To give a gearbox its low range, this gear slides up into mesh with a 20-tooth pinion of module 3 on an axis 93 mm away, takes 144 N m from it at 20:42, and is moved by a fork at standstill. It sits on a splined hub that slides with it; from the hub's shoulder, the seat is 65.02 mm thick and 57 mm long up to a circlip, with two opposite keys, 8 x 7 x 50 mm and sunk 4 mm, and in mesh the pinion reaches from -1 to 27 mm. The fork's prongs are 15.8 mm thick, centred at 43 mm, with an 84 mm throat and room for 102 mm beside them, while its cast body is 28 mm high and must stay 4 mm above the teeth; everything runs in oil, both ways, at up to 1,450 rpm, and 60 gears are built a year.

Gear and fork groove share one piece, so the shifting force goes straight into the gear that has to move. It is turned and grooved from 20MnCr5, broached, hobbed and case-hardened, then ground in the bore and on the flanks.

The ratio gives 42 teeth. They are 24 mm wide, and their upper ends are pointed to a 120° roof because they enter the pinion from below.

The hub is 57 mm long and 98 mm across, inside the 118.5 mm root circle, so the hob clears it. Its groove is 16 mm wide, 0.2 mm more than the prongs, with an 82 mm floor. The teeth end 18 mm below the groove's middle, which keeps them 4 mm below the fork's body.

The 65 mm bore is shrunk on. Without that grip, the two keys, unevenly loaded and so counted as 1.5, would carry 144 x 42/20 = 302 N m, or 9.3 kN on 1.5 x 42 x 3 mm: 49 N/mm². Over the keyways, 5.2 mm of wall remains under the groove.

The part in build123d (millimetres):

```python
"""Double low gear. Its long hub has the fork's groove."""

from collections import namedtuple
from math import atan2, cos, degrees, hypot, pi, radians, sin, sqrt, tan
from build123d import *

def polar(radius, angle, centre=(0, 0)):
    return centre[0] + radius * cos(radians(angle)), centre[1] + radius * sin(radians(angle))


KEY_8 = (8, 7, 4, 3.3)
KEYWAY_ROOT = 0.6
SHOULDER_ROOT = 1
PRESSURE_ANGLE, FLANK_PLAY = 20, 0.06
CHANGE_MODULE = 3
HIGH_PAIR, LOW_PAIR = (36, 26), (20, 42)
TOOTH_ROOF, ROOF_START = 120, 0.1  # the pointed ends of teeth that slide into mesh: included angle; where they run out, over the root
ROOF_SLOPE = 1 / tan(radians(TOOTH_ROOF / 2))
VALLEY_SLOPE = sqrt(1 - ROOF_SLOPE ** 2)  # outward, between two roofs, which thus lean 45 degrees to the gear's face
RANGE_FACE = 24
HUB_ROOT = 2
LEVER_X = -213
RANGE_Z = 572
RANGE_SWING = 45
RANGE_ARM = 72
RANGE_ARM_TURN = -RANGE_SWING / 2
RANGE_ROLLER = polar(RANGE_ARM, RANGE_ARM_TURN, (LEVER_X, RANGE_Z))
RANGE_SHIFT = round(2 * (RANGE_Z - RANGE_ROLLER[1]))
FORK_ROOM = 4
RANGE_COLLAR = (65, 82, 98)
COLLAR_LENGTH, GROOVE_WIDTH = 28, 16
DOUBLE_SEAT = RANGE_COLLAR[0]
DOUBLE_KEY = 50
RANGE_PITCH = RANGE_FACE + 2
DOUBLE_COLLAR_Z = RANGE_Z - RANGE_SHIFT / 2 - COLLAR_LENGTH / 2
LOW_HUB = RANGE_FACE + 1 + FORK_ROOM + COLLAR_LENGTH
LOW_HUB_Z = DOUBLE_COLLAR_Z + COLLAR_LENGTH - LOW_HUB
RANGE_GROOVE = RANGE_COLLAR[1], *(LOW_HUB - (COLLAR_LENGTH + side * GROOVE_WIDTH) / 2 for side in (1, -1))  # diameter, from, to
DOUBLE_Z = LOW_HUB_Z + 1 - RANGE_PITCH


def upright(centre, z, turn=0):
    return Pos(*centre, z) * Rot(0, 0, turn)


def hanging(centre, z):
    return Pos(*centre, z) * Rot(180, 0, 0)


ORIGIN = (0, 0)
DOUBLE_KEYS = [(DOUBLE_SEAT, KEY_8, DOUBLE_KEY, LOW_HUB_Z + LOW_HUB / 2 - DOUBLE_Z, turn) for turn in (0, 180)]
Rim = namedtuple("Rim", "module teeth z face turn pointed helix shift", defaults=(0, (), 0, 0))
LOWER_END = (-1,)
UPPER_END = (1,)
DOUBLE_RIMS = [Rim(CHANGE_MODULE, pair[1], z, RANGE_FACE, 0, ends) for pair, z, ends in ((HIGH_PAIR, 0, LOWER_END), (LOW_PAIR, 1, UPPER_END))]


def outline(points, plane=Plane.XZ, radius=0):
    with BuildSketch(plane) as sketch:
        Polygon(*points, align=None)
        if radius:
            fillet(sketch.vertices(), radius)
    return sketch.sketch


def turned(outside, inside=0, start=0, edge=0.5, root=0):
    """Half section from steps of (diameter, where it ends); a groove adds the radius of its corners. Inside is a bore or steps.

    Outer corners are broken by edge, shoulders rounded by root; a groove of radius 0 keeps its sharp edges for a circlip."""
    def stairs(steps):
        ends = [start] + [step[1] for step in steps]
        return [(Vector(d / 2, z), *radius) for k, (d, _, *radius) in enumerate(steps) if ends[k] != ends[k + 1] for z in ends[k:k + 2]]

    rim = stairs(outside) + stairs(inside if isinstance(inside, list) else [(inside, outside[-1][1])])[::-1]
    corners, rounded, points = [corner for corner, *_ in rim], [corner for corner in rim if any(corner[1:])], []
    sharp = [corner.Y for corner, *radius in rim if radius == [0]]
    for before, corner, after in zip(corners[-1:] + corners, corners, corners[1:] + corners[:1]):
        come, go = corner - before, after - corner
        outer, room = come.cross(go).Z > 0, min(come.length, go.length)
        if edge and corner.X and outer and room > 3 * edge and corner.Y not in sharp:
            points += [corner - come.normalized() * edge, corner + go.normalized() * edge]
        else:
            points.append(corner)
        if root and not outer and (corner,) in rim and room > root + edge:
            rounded.append((corner, root))
    with BuildSketch(Plane.XZ) as section:
        Polygon(*points, align=None)
        for corner, radius in rounded:
            fillet(section.vertices().sort_by_distance(corner)[0], radius)
    return section.sketch


def seat_bore(diameter, length):
    """Through a hub, with a lead-in at each end."""
    r = diameter / 2
    revolve(outline([(0, 0), (r + 0.5, 0), (r, 0.5), (r, length - 0.5), (r + 0.5, length), (0, length)]), Axis.Z, mode=Mode.SUBTRACT)


def keyway_section(shaft, key):
    with BuildSketch() as section:
        Rectangle(shaft / 2 + key[3], key[0], align=(Align.MIN, Align.CENTER))
        fillet(section.vertices().group_by(Axis.X)[-1], KEYWAY_ROOT)
    return section.sketch


def keyway(shaft, key, length, turn=0):
    extrude(Rot(0, 0, turn) * keyway_section(shaft, key), length, mode=Mode.SUBTRACT)


def pitch_radius(module, teeth, helix=0):
    return module * teeth / 2 / cos(radians(helix))


def tooth_flank(module, teeth, helix=0, shift=0, addendum=1):
    """Radius and angle from the tooth's middle, root to tip, as the hob's rounded corner and straight flank generate them."""
    radius, slope, corner, stretch = pitch_radius(module, teeth, helix), radians(PRESSURE_ANGLE), 0.2 * module, 1 / cos(radians(helix))
    lift = shift * module
    half, centre_depth = pi * module / 4 - FLANK_PLAY + lift * tan(slope), 1.25 * module - lift - corner
    centre = half + centre_depth * tan(slope) + corner / cos(slope)
    hob = [(centre - corner * cos(n), centre_depth + corner * sin(n), n) for n in map(radians, (90, 68, 50, 38, 29))]
    spread_squared = 1 + 1 / (tan(slope) * stretch) ** 2
    tip = (radius - sqrt(radius ** 2 + spread_squared * ((radius + lift + addendum * module) ** 2 - radius ** 2))) / spread_squared
    hob += [(half + depth * tan(slope), depth, slope) for depth in (0.9 * module - lift, 0.5 * module - lift, -lift, (tip - lift) / 2, tip)]
    flank = []
    for along, depth, normal in hob:
        aside = -depth / tan(normal) / stretch
        flank.append((hypot(radius - depth, aside), degrees(atan2(aside, radius - depth) + (along * stretch - aside) / radius)))
    return flank


def gear_section(rim, turn):
    flank = tooth_flank(rim.module, rim.teeth, rim.helix, rim.shift)
    (root, root_angle), pitch, edges = flank[0], 360 / rim.teeth, []
    for k in range(rim.teeth):
        middle = turn + k * pitch
        rising, falling = ([Vector(polar(r, middle + side * a)) for r, a in flank] for side in (-1, 1))
        edges += [Edge.make_spline(rising), Edge.make_three_point_arc(rising[-1], polar(flank[-1][0], middle), falling[-1]), Edge.make_spline(falling),
                  Edge.make_three_point_arc(falling[0], polar(root, middle + pitch / 2), polar(root, middle + pitch - root_angle))]
    return Face(Wire(edges))


def rim_radii(rim):
    """Of the roots and of the tips."""
    return [pitch_radius(rim.module, rim.teeth, rim.helix) + (rim.shift + height) * rim.module for height in (-1.25, 1)]


def rim_twist(rim):
    return degrees(rim.face * tan(radians(rim.helix)) / pitch_radius(rim.module, rim.teeth, rim.helix))


def tooth_end(rim, way):
    """On the rim's upper (1) or lower (-1) face, with z out of it and x through a gap."""
    return Rot(0, 0, rim.turn + 180 / rim.teeth) * (upright(ORIGIN, rim.z + rim.face) if way > 0 else hanging(ORIGIN, rim.z))


def tooth_valley(rim):
    """A vee along x that deepens from the root outward, and so slopes the ends of the teeth on both its sides."""
    side, reach = 2 * rim.module, 3 * rim.module
    with BuildPart() as valley:
        with BuildSketch(Plane.YZ.offset(rim_radii(rim)[0] + ROOF_START)):
            Polygon((0, 0), (side, side * ROOF_SLOPE), (side, reach), (-side, reach), (-side, side * ROOF_SLOPE), align=None)
        extrude(amount=reach * hypot(1, VALLEY_SLOPE), dir=Vector(1, 0, -VALLEY_SLOPE).normalized())
    return valley.part


def gear_rim(rim):
    twist = rim_twist(rim)
    section = Pos(0, 0, rim.z) * gear_section(rim, rim.turn - twist / 2)
    if rim.helix:
        add(Solid.extrude_linear_with_rotation(section, (0, 0, rim.z), (0, 0, rim.face), twist))
    else:
        extrude(section, rim.face, dir=(0, 0, 1))
    for way in rim.pointed:
        valley = tooth_valley(rim)
        with Locations(tooth_end(rim, way)):
            with PolarLocations(0, rim.teeth):
                add(valley, mode=Mode.SUBTRACT)


def hub_roots(gear, diameter, *heights):
    """The edges in which a hub meets its gear's faces."""
    return [edge for edge in gear.edges().filter_by(GeomType.CIRCLE) if abs(2 * edge.radius - diameter) < 0.01 and round(edge.center().Z, 2) in heights]


def cluster_gear(rim, keys, hub):
    """The hub is given as steps."""
    seat, length = keys[0][0], hub[-1][1]
    with BuildPart() as gear:
        gear_rim(rim)
        revolve(turned(hub, edge=0), Axis.Z)
        seat_bore(seat, length)
        for _, key, *_, turn in keys:
            keyway(seat, key, length, turn)
    return gear.part


(groove, start, end), outside = RANGE_GROOVE, RANGE_COLLAR[2]
body = cluster_gear(DOUBLE_RIMS[1], DOUBLE_KEYS, [(groove, RANGE_FACE), (outside, start), (groove, end, SHOULDER_ROOT), (outside, LOW_HUB)])
with BuildPart() as gear:
    add(body)
    fillet(hub_roots(gear, outside, DOUBLE_RIMS[1].z + RANGE_FACE), HUB_ROOT)

result = gear.part
```
